This part carries five wheels and a gear motor at one corner of a tracked robot, and holds up its deck.

Datum: the road-wheel axle line; x from mid-chassis; depth inboard from the part's outer face.
- Road-wheel axles butt on the outer face at x = 25, 80, 135 and 190, each drawn tight by an M4 screw from inside.
- The idler axle is held likewise at x = 244.8, height 29, adjustable 1.5 mm each way along x.
- The motor is inside, on an axis at x = 161, height 47: 7 mm boss, two M3 screws 17 mm apart along x.
- Deck underside at height 82; vertical M3 screws at x = 69 and 99, 11 mm inboard. A rail clamps from below, its edge 6 mm from the outer face.
- Spare M3 points at the same height and depth, x = 163 and 193.
- Motor lead tied nearby.
- Idler load 44 N working, 142 N stalled, toward mid-chassis, 25 mm outboard.
- Stay at x > 0 and above height -13.
- 1,000 a year.

The idler load settles the thickness. It acts 26.5 mm from the sheet's middle and bends the nose sideways. Beside the axle in its adjusting slot, 15.6 mm of height is left: 142 × 26.5 / (15.6 × 3² / 6) = 161 MPa in 3 mm sheet. With the idler slid right out, 14.3 mm is left and the stress is 175 MPa, just under 5052's yield of about 190. In 2 mm it would yield.

The plate is laser cut and folded. The web tapers to a 9 mm radius nose at the idler, whose slot is 4.3 mm wide with 3 mm of travel.

Two 46 mm tabs fold inboard at height 82: one for the deck, one spare. Their inside radius is 3 mm, so the flat underside starts exactly where the rail ends. Round reliefs of 4 mm radius at the tabs' inner ends avoid a sharp corner that could crack.

The tab holes are 3.1 mm, drilled after folding, so the screws also line the plate up. A grid of 3 mm holes takes cable ties. Three groups of slanted slots pierce the web.

CAD program (build123d, mm):

```python
"""Side plate A. Front left and rear right. z = 0 is the outer face; the tabs point inboard, along +z."""

from math import acos, atan2, cos, degrees, dist, radians, sin
from build123d import *

PLATE_T = 3.0  # side plates: beside the axle a nose bears 50 MPa at rated pull, 161 if both motors stall (yield about 190)
M3_CLEAR, M4_CLEAR = 3.4, 4.3
ROAD_XS = (25.0, 80.0, 135.0, 190.0)
IDLER = (244.8, 29.0)  # as set for 14.5 mm of sag: 1.7 mm of spare track
MOTOR = (161.0, 47.0)
PLATE_Y = 105.0
TAB_TOP = 82.0
PLATE_BOTTOM, PLATE_TOP = -9.0, 75.5
TAB_XS, TAB_L, TAB_W, BEND_R = (84.0, 178.0), 46.0, 16.0, PLATE_T
TAB_HOLE_PITCH, TAB_HOLE_Y = 30.0, 94.0
TAB_HOLE = 3.1  # drilled after bending, close on the screws: a plate stands within 0.2 degrees of its rail
RELIEF_R = 4.0  # a round bend relief at the inner end of each tab
IDLER_TRAVEL = 1.5  # each way, in a slot under its washer: the two idlers take up 11 mm of track, more than a link
NOSE_R, NOSE_ROOT_H, NOSE_FILLET, CHIN_FILLET = 9.0, 50.0, 6.0, 20.0
TAIL_X, TAIL_H, TAIL_ROOT_H, TAIL_FILLET, TAIL_CORNER = 11.0, 11.0, 26.0, 15.0, 8.0
SLANT_XS, SLANT_H, SLANT_PITCH, SLANT_L, SLANT_W, SLANT_ANGLE = (103.5, 157.5, 207.0), 21.5, 8.0, 15.0, 3.0, 69
GRID_AT, GRID_PITCH, GRID_COUNT, GRID_D = (114.0, 56.0), 8.0, (6, 2), 3.0
MOTOR_HOLE = 7.3  # round the gearbox's boss
MOTOR_SCREW_PITCH = 17.0


def polar(r, angle, centre=(0, 0)):
    return centre[0] + r * cos(radians(angle)), centre[1] + r * sin(radians(angle))


def bearing_to(a, b):
    return degrees(atan2(b[1] - a[1], b[0] - a[0]))


BEND_START = TAB_TOP - PLATE_T - BEND_R
TAB_HOLE_XS = [x + way * TAB_HOLE_PITCH / 2 for x in TAB_XS for way in (-1, 1)]


def plate_outline(tab_end):
    """The side plate's web, its two tabs running up to tab_end."""
    back, front = TAB_XS[0] - TAB_L / 2, TAB_XS[1] + TAB_L / 2
    chin, nose_root, tail_root = (front, PLATE_BOTTOM), (front, NOSE_ROOT_H), (back, TAIL_ROOT_H)
    tail = [(TAIL_X, TAIL_H), (TAIL_X, PLATE_BOTTOM)]
    under = polar(NOSE_R, bearing_to(IDLER, chin) + degrees(acos(NOSE_R / dist(IDLER, chin))), IDLER)
    over = polar(NOSE_R, bearing_to(IDLER, nose_root) - degrees(acos(NOSE_R / dist(IDLER, nose_root))), IDLER)
    notch = [(front - TAB_L, tab_end), (front - TAB_L, PLATE_TOP), (back + TAB_L, PLATE_TOP), (back + TAB_L, tab_end)]
    with BuildSketch() as web:
        with BuildLine():
            Polyline(over, nose_root, (front, tab_end), *notch, (back, tab_end), tail_root, *tail, chin, under)
            ThreePointArc(under, polar(NOSE_R, 0, IDLER), over)
        make_face()
        for corner, radius in ((chin, CHIN_FILLET), (nose_root, NOSE_FILLET), (tail_root, TAIL_FILLET), *[(c, TAIL_CORNER) for c in tail]):
            fillet(web.vertices().sort_by_distance((*corner, 0))[0], radius)
        with Locations((back + TAB_L + RELIEF_R, PLATE_TOP), (front - TAB_L - RELIEF_R, PLATE_TOP)):
            Circle(RELIEF_R, mode=Mode.SUBTRACT)
        fillet(web.vertices().filter_by(lambda v: back + TAB_L + RELIEF_R < v.X < front - TAB_L - RELIEF_R), RELIEF_R)
        with Locations([(x, 0) for x in ROAD_XS]):
            Circle(M4_CLEAR / 2, mode=Mode.SUBTRACT)
        with Locations(IDLER):
            SlotCenterToCenter(2 * IDLER_TRAVEL, M4_CLEAR, mode=Mode.SUBTRACT)
        with Locations(MOTOR):
            Circle(MOTOR_HOLE / 2, mode=Mode.SUBTRACT)
            with GridLocations(MOTOR_SCREW_PITCH, 0, 2, 1):
                Circle(M3_CLEAR / 2, mode=Mode.SUBTRACT)
        with Locations([(x, SLANT_H) for x in SLANT_XS]):
            with GridLocations(SLANT_PITCH, 0, 3, 1):
                SlotOverall(SLANT_L, SLANT_W, rotation=SLANT_ANGLE, mode=Mode.SUBTRACT)
        with Locations(GRID_AT):
            with GridLocations(GRID_PITCH, GRID_PITCH, *GRID_COUNT):
                Circle(GRID_D / 2, mode=Mode.SUBTRACT)
    return web.sketch


bend = (BEND_START, PLATE_T + BEND_R)
with BuildPart() as plate:
    extrude(plate_outline(BEND_START), PLATE_T, dir=(0, 0, 1))
    with BuildSketch([Plane.YZ.offset(x) for x in TAB_XS]):
        with Locations(bend):
            Circle(BEND_R + PLATE_T)
            Circle(BEND_R, mode=Mode.SUBTRACT)
            Rectangle(BEND_R + PLATE_T, BEND_R + PLATE_T, align=(Align.MIN, Align.MAX), mode=Mode.INTERSECT)
        with Locations((TAB_TOP, bend[1])):
            Rectangle(PLATE_T, TAB_W - bend[1], align=(Align.MAX, Align.MIN))
    extrude(amount=TAB_L / 2, both=True)
    with BuildSketch(Plane.XZ.offset(-TAB_TOP)):
        with Locations([(x, PLATE_Y - TAB_HOLE_Y) for x in TAB_HOLE_XS]):
            Circle(TAB_HOLE / 2)
    extrude(amount=PLATE_T, mode=Mode.SUBTRACT)

result = plate.part
```
